The cover closes an outdoor stop switch to IP65 and carries its whole mechanism; 2,000 are made a year. Taking the joint face as zero and the box centre as origin, the shaft stands at y = 9.5 mm in a 23 × 15 mm bush centred at height 84 and a flanged 16 × 12 mm bush whose flange rests at 46.5, with a 30 × 7 mm seal above them, an 18 mm latch spring between them and a cam of 63 mm diameter that stops against the cover at 35. Two M16 × 1.5 detent sleeves enter along x at height 25 with their shoulders 52.5 mm from the shaft, a latch plate is held by M6 screws at (±22, 51.5) against height 17.8, and the base has a 152 × 172 mm flange, a 99 × 121 mm opening and 1/4 in bolts at (±69, ±54) and (0, ±79); a cord pulls the shaft sideways with 300 N at height 115, the latch plate passes on 31 N m, and a tether chain needs an M4 screw.

Everything that must line up with the shaft is cut in this one piece, a gravity die casting in aluminium A356 with 5 mm walls and 1.5° of draft, but 1° on the lugs and posts inside.

The cord loads the upper bush with 300 × 73.5 / 42.5 = 520 N and the lower with about 220 N. A 35 mm boss rises to 99 mm, and a hub reaches down inside to 35 mm, where its end stops the cam. The bores shrink from the top: 30 for the seal, 23, 22.5 for the spring, then 16. All are therefore machined from one side in one set-up, with lead-ins for pressing.

Two lugs thicken the side walls to carry the sleeve threads; their faces stand about 36 mm from the shaft, clear of the cam's 31.5. Two posts form the ledge for the latch plate, milled flat at 17.8 mm. Spot faces seat the sleeves and the chain screw, whose hole is blind.

CAD program (CadQuery, mm):

```python
"""Cover."""

import cadquery as cq

DRAFT, WALL, BLEND = 1.5, 5, 3
FLANGE = (152, 172, 10)  # width, length, corner radius
BOX = (109, 131, 12)  # at the flanges
ROOM = (99, 121, 7)  # at the joint faces
BOLTS = [(-69, -54), (69, -54), (69, 54), (-69, 54), (0, 79), (0, -79)]
BOLT_HOLE = 7
GASKET_GAP = 0.8
BASE_H = 87
JOINT = BASE_H + GASKET_GAP
COVER_H, COVER_FLANGE = 80, 8
SHAFT_Y, BOSS_D, BOSS_TOP = 9.5, 35, 99
HUB_D, HUB_END = 30, 35
BUSH_D = 23
BUSH_Z = 76.5
NECK_BUSH_D = 16
SPRING_ROOM, BORE_FLOOR = 22.5, 46.5
SEAL_D = 30
SEAL_FLOOR = BOSS_TOP - 7.3
SEATS, LEAD_IN = [(SEAL_D, BOSS_TOP, SEAL_FLOOR, 0.6), (BUSH_D, SEAL_FLOOR, BUSH_Z, 0.4), (NECK_BUSH_D, BORE_FLOOR, HUB_END, 1)], 60
SLEEVE_Z, SLEEVE_SEAT, SEAT_D = 25, 52.5, 21
LUG_W, LUG_FACE, LUG_END = 26, 36, 12
POST_W, POST_X, POST_Y, POST_THREAD = 14, 22, 42, 12  # ledge for the keeper
LEDGE_CUT, LEDGE_CUT_Y = (60, 15.875), SHAFT_Y + POST_Y - 1  # its milled seat
PUSH = 4.5
CAM_T = 12.7
LEDGE = HUB_END - CAM_T - PUSH
SLEEVE_THREAD = 16
SLEEVE_IN = 20.5
CHAIN_WIRE = 1.5
EYE_SEAT = 53
EYE_SPOT = 15.875
CHAIN_THREAD = 8
COVER_EYE = (-EYE_SEAT - CHAIN_WIRE / 2, 6, JOINT + 54)


def tapped_hole(points, d, pitch, depth):
    return points.cboreHole(round(d - pitch, 1), d, depth, depth + 2 * pitch)


def drafted(size, z, amount, angle=DRAFT):
    """An extrusion that narrows away from its sketch, or widens if the angle is negative."""
    width, length, radius = size
    outline = cq.Sketch().rect(width, length).vertices().fillet(radius)
    return cq.Workplane(origin=(0, 0, z)).placeSketch(outline).extrude(amount, taper=angle)


def cover_body():
    flange = drafted(FLANGE, 0, COVER_FLANGE).faces(">Z").edges().fillet(1.5)
    box = drafted(BOX, COVER_FLANGE, COVER_H - COVER_FLANGE).faces(">Z").edges().fillet(BLEND)
    cone = cq.Solid.makeCone(BOSS_D / 2 + 0.5, BOSS_D / 2, BOSS_TOP - COVER_H, cq.Vector(0, SHAFT_Y, COVER_H))
    boss = cq.Workplane(obj=cone).faces(">Z").edges().fillet(1)
    box_foot = cq.selectors.BoxSelector((-60, -70, COVER_FLANGE - 0.1), (60, 70, COVER_FLANGE + 0.1))
    boss_foot = cq.selectors.BoxSelector(
        (-BOSS_D, SHAFT_Y - BOSS_D, COVER_H - 0.1), (BOSS_D, SHAFT_Y + BOSS_D, COVER_H + 0.1)
    )
    return flange.union(box).union(boss).edges(box_foot).fillet(4).edges(boss_foot).fillet(5)


def cover_room():
    roof = COVER_H - WALL
    room = drafted(ROOM, 0, roof)
    lug = drafted((LUG_W, LUG_W, 4), LUG_END, roof, -1)
    post = drafted((POST_W, 2 * POST_W, 4), LEDGE - 1, roof, -1)
    for side in (-1, 1):
        # lugs for the sleeves
        room = room.cut(lug.translate((side * (LUG_FACE + LUG_W / 2), SHAFT_Y, 0)))
        # ledge for the keeper
        room = room.cut(post.translate((side * POST_X, SHAFT_Y + POST_Y + POST_W / 2, 0)))

    def upright_at_wall(e):
        box, center = e.BoundingBox(), e.Center()
        at_wall = max(abs(center.x) - ROOM[0] / 2, center.y - ROOM[1] / 2) > -2
        return box.zlen > 20 and box.zmin > 1 and at_wall

    def lug_end_at_wall(e):
        center = e.Center()
        return abs(center.z - LUG_END) < 0.01 and abs(center.x) > ROOM[0] / 2 - 1

    room = room.edges().filter(upright_at_wall).fillet(BLEND + 1)
    room = room.edges().filter(lug_end_at_wall).fillet(2)
    hub = cq.Solid.makeCone(HUB_D / 2, BOSS_D / 2, COVER_H - HUB_END, cq.Vector(0, SHAFT_Y, HUB_END))
    return room.cut(hub).faces(">Z").edges().fillet(BLEND)


cover = cover_body().cut(cover_room())

ledge_cut = (
    cq.Workplane(origin=(0, LEDGE_CUT_Y, LEDGE))
    .slot2D(LEDGE_CUT[0] + LEDGE_CUT[1], LEDGE_CUT[1])
    .extrude(-2)
)
cover = cover.cut(ledge_cut)

cover = cover.cut(cq.Workplane().pushPoints(BOLTS).circle(BOLT_HOLE / 2).extrude(COVER_FLANGE + 1))

shaft = cq.Workplane(origin=(0, SHAFT_Y, BOSS_TOP))
cover = cover.copyWorkplane(shaft).pushPoints([(0, 0)]).hole(SPRING_ROOM, BOSS_TOP - BORE_FLOOR)
for d, top, bottom, lead in SEATS:
    seat = cq.Workplane(origin=(0, SHAFT_Y, top))
    cover = cover.copyWorkplane(seat).pushPoints([(0, 0)]).cskHole(d, d + 2 * lead, LEAD_IN, top - bottom)

ledge = cq.Workplane(cq.Plane(origin=(0, SHAFT_Y + POST_Y, LEDGE), xDir=(1, 0, 0), normal=(0, 0, -1)))
cover = tapped_hole(cover.copyWorkplane(ledge).pushPoints([(-POST_X, 0), (POST_X, 0)]), 6, 1, POST_THREAD)

for side in (-1, 1):
    sleeve = cq.Workplane("YZ", origin=(side * SLEEVE_SEAT, SHAFT_Y, SLEEVE_Z))
    cover = cover.cut(sleeve.circle(SEAT_D / 2).extrude(side * SLEEVE_IN))
    cover = cover.cut(sleeve.circle(SLEEVE_THREAD / 2).extrude(-side * SLEEVE_IN))

eye = cq.Workplane(
    cq.Plane(origin=(-EYE_SEAT, COVER_EYE[1], COVER_EYE[2] - JOINT), xDir=(0, 1, 0), normal=(-1, 0, 0))
)
cover = cover.cut(eye.circle(EYE_SPOT / 2).extrude(3))
cover = tapped_hole(cover.copyWorkplane(eye).pushPoints([(0, 0)]), 4, 0.7, CHAIN_THREAD)

result = cover
```
